The spindle of a tube vise pushes the jaw with 2.5 kN over 69 mm of travel and also pulls it back. All places count from the jaw's thrust face. The jaw has a 10 mm pilot hole, 10 mm deep, in that face, and an end wall from 127 to 131 mm with a 16.3 mm hole. A collar of 16 mm bore and 10 mm length is set on the spindle just inside that wall. The fixed iron nut is 40 mm long, threaded M16 x 2; with the jaw fully open it begins at the thrust face. The hand lever has an M12 stud, 20 mm long, and is secured by a 4 mm cross pin. Grinding dust is everywhere. 400 a year.

The thread's length follows from the travel: 40 mm of nut and 69 mm of stroke need 109 mm, and I cut 111 mm, so the nut is always fully engaged. A groove of 13 mm diameter ends the thread.

In front, a 9.8 mm pilot centres the screw and a shoulder takes the thrust. Its ring between 10 and 13.4 mm carries 2,500 N / 62 mm² = 40 MPa. Behind the thread the spindle stays 16 mm for the collar and the jaw's end wall. It then steps up to 22 mm, 0.5 mm outside that wall. Wall and jaw are thus caught between collar and step, and come back with the screw.

The thick end has room for the M12 thread and the pin. Tightening takes about 0.2 x 2,500 N x 16 mm = 8 N m. I turn it from C45, which runs well in an iron nut.

The part in build123d (millimetres):

```python
"""Vise screw, with z along its axis toward the lever; the jaw's thrust face, from which the brief counts, lies at z = 23."""

from math import acos, copysign, sin, tan
from build123d import *

CUT = Mode.SUBTRACT
PITCH = {4: 0.7, 5: 0.8, 6: 1, 8: 1.25, 10: 1.5, 12: 1.75, 14: 2, 16: 2, 22: 1.5}
CORE = {4: 3.3, 5: 4.2, 6: 5, 8: 6.8, 10: 8.5, 12: 10.2, 14: 12, 16: 14}
RELIEF = {10: (7.7, 3), 16: (13, 4)}  # groove at the end of a thread: diameter, width
DRILL_POINT = 0.3
TAP_ROOM = 3
JAW_X = (9, 154)
JAW_T = 4
THRUST_T = 10
THRUST_X = (JAW_X[0] + JAW_T, JAW_X[0] + JAW_T + THRUST_T)
VISE_SCREW_END = 195
VISE_PIN = 14
VISE_SCREW_D, VISE_SLEEVE_D, VISE_PILOT, VISE_THREAD = 16, 22, 10, (THRUST_X[1], 134)
VISE_LEVER = (12, 20, 92, 24, 40, 58)  # thread, stud, reach, hub, height of the hub and of the handle's knee


def side(x=0):
    """The plane at x that is drawn in (y, z) and extrudes to the right."""
    return Plane.YZ.offset(x)


def outline(*corners):
    """A face through corners (u, v) or (u, v, radius)."""
    points, ends, edges = [Vector(c[0], c[1]) for c in corners], [], []
    for k, corner in enumerate(corners):
        here, radius = points[k], corner[2] if len(corner) > 2 else 0
        back, on = (points[k - 1] - here).normalized(), (points[(k + 1) % len(points)] - here).normalized()
        half = acos(max(-1, back.dot(on))) / 2
        ends.append((here + back * radius / tan(half), here + on * radius / tan(half)))
        if radius:
            edges.append(Edge.make_three_point_arc(ends[k][0], here + (back + on).normalized() * radius * (1 / sin(half) - 1), ends[k][1]))
    edges += [Edge.make_line(a[1], b[0]) for a, b in zip(ends, ends[1:] + ends[:1]) if (a[1] - b[0]).length > 1e-6]
    face = Face(Wire.combine(edges)[0])
    return face if face.normal_at().Z > 0 else -face


def prism(face, plane, length, mode=Mode.ADD):
    extrude(plane * face, amount=length, dir=plane.z_dir, mode=mode)


def turned(*corners, mode=Mode.ADD):
    """Revolves corners (r, z) about z."""
    revolve(Plane.XZ * outline(*corners), Axis.Z, mode=mode)


def rounds(d, plane, length, places=((0, 0),), mode=Mode.ADD):
    for place in places:
        prism(Pos(*place) * Face(Wire.make_circle(d / 2)), plane, length, mode)


def holes(d, plane, depth, places=((0, 0),)):
    rounds(d, plane, depth, places, CUT)


def drilled(d, plane, depth, places=((0, 0),)):
    """Blind holes that end in the drill's point."""
    half = Plane.XZ * outline((0, 0), (d / 2, 0), (d / 2, depth), (0, depth + copysign(DRILL_POINT * d, depth)))
    for place in places:
        mouth = plane.location * Pos(*place)
        revolve(mouth * half, Axis(mouth.position, plane.z_dir), mode=CUT)


def tapped(d, plane, depth, places=((0, 0),)):
    """Blind threads; the core hole runs on below them."""
    holes(d, plane, depth, places)
    drilled(CORE[d], plane, depth + copysign(TAP_ROOM * PITCH[d], depth), places)


def groove(d, ends):
    """Turns a groove down to the diameter d between two heights."""
    turned((d / 2, ends[0]), (d, ends[0]), (d, ends[1]), (d / 2, ends[1]), mode=CUT)


def relief(d, z, way):
    """The groove in which a thread runs out, from the height z up (1) or down (-1)."""
    groove(RELIEF[d][0], (z, z + way * RELIEF[d][1]))


(thrust, run_out), shoulder, end = VISE_THREAD, JAW_X[1] + 0.5, VISE_SCREW_END
pilot, r, sleeve = VISE_PILOT / 2 - 0.1, VISE_SCREW_D / 2, VISE_SLEEVE_D / 2
with BuildPart() as screw:
    turned((0, thrust - 8), (pilot - 0.6, thrust - 8), (pilot, thrust - 7), (pilot, thrust), (r - 1.3, thrust), (r, thrust + 1.3), (r, shoulder), (sleeve, shoulder),
           (sleeve, end - 10), (sleeve - 2, end - 9), (sleeve - 2, end), (0, end))
    relief(VISE_SCREW_D, run_out, 1)
    tapped(VISE_LEVER[0], Plane.XY.offset(end), -VISE_LEVER[1] - 3)
    holes(4, side(-15), 30, [(0, end - VISE_PIN)])

result = screw.part
```
